A bench's case is held down on its steel base at four points, each a small lug reaching inward from a 20 mm square cross tube. With the bolt's axis as datum, the tube's face is 14 mm away and its top is level with the underside of the case's floor board, in which a sleeve nut 9 mm across hangs in a 10 mm hole; an M6 bolt comes up from below, with a flat head 17 mm across. When someone lifts the bench by its seat the base hangs from these lugs, at worst 40 N on one of them, and 40,000 are wanted a year.

A flat piece of 3 mm DC01 strip does this job, set with its upper face level with the tube's top so that the board rests on both. It is 26 mm long and 25 mm wide.

The hole is 8 mm for an M6 bolt. That gives 1 mm all round for errors in welding and boring, and the 9 mm sleeve still cannot pass.

The bolt's head needs 8.5 mm round its axis. The tab offers 12 mm at the free end and 12.5 mm at the sides, and 5.5 mm stays clear on the tube side for the weld.

Bending at the weld is 40 × 14 = 560 N·mm on 22 × 3 mm, about 17 MPa. The free corners are rounded to 6 mm for hands under the bench, and the welded ones to 1.5 mm. At this number a stamping die pays.

The part in CadQuery (millimetres):

```python
"""Tab. The origin is on the hole; the edge toward -x is welded."""

import cadquery as cq

PLATE = 3
PLATE_R = 1.5
TAB_W = 25
TAB_L = 26
TAB_R = 6
TAB_HOLE_D = 8
TAB_HOLE_IN = 14

tab = (
    cq.Workplane("XY")
    .moveTo(TAB_L / 2 - TAB_HOLE_IN, 0)
    .rect(TAB_L, TAB_W)
    .extrude(PLATE)
    .edges("|Z and >X")
    .fillet(TAB_R)
    .edges("|Z and <X")
    .fillet(PLATE_R)
    .cut(cq.Workplane("XY").circle(TAB_HOLE_D / 2).extrude(PLATE))
)

result = tab
```
